The rollers of our fork truck's mast take the load fore and aft, but nothing yet guides the mast sideways. A pad in the end of each roller's steel stub shall slide on the web of the channel.

The stub's end has a bore of 22 mm, 4 mm deep, with a 0.5 mm shim ring at the bottom whose hole is 15 mm. The web is 2.3 mm from the stub's end. We want 0.3 mm of play there, adjustable later by other shims, so the pad must come out again.

The web is bare, greased structural steel. Sliding speed is about 60 mm/s, and a sideways jolt of a tenth of the 1,000 kg load presses one pad with about 1.5 kN. Eight per truck make 800 a year.

The pad should wear before the channel does, so I turn it from phosphor bronze rod, which runs well on greased steel. Its length follows from the gap: 4 − 0.5 in the bore plus 2.0 outside gives 5.5 mm, and leaves 0.3 mm of play.

The diameter is 22.04 mm, a press fit that holds without glue or screws. Both rims have 0.5 mm chamfers, one to start the pad into its bore and one so that no sharp edge scrapes grease off the web.

A threaded M6 hole runs through the middle. In service it holds grease. For re-shimming, a screw turned into it passes the shim's hole, pushes on the stub and jacks the pad out. The remaining face is about 319 mm², so 1.5 kN presses 4.7 MPa.

The model, in CadQuery:

```python
"""Thrust pad. Runs on the channel's bare, greased web; its M6 hole holds grease, and takes the screw that jacks it out."""

import cadquery as cq

PRESS = 0.04
LEAD = 0.5  # lead-in chamfer
PAD_D = 22
PAD_L = 5.5

result = (
    cq.Workplane("XY")
    .circle((PAD_D + PRESS) / 2)
    .extrude(PAD_L)
    .edges("%CIRCLE")
    .chamfer(LEAD)
    .faces(">Z")
    .workplane()
    .hole(6)
)
```
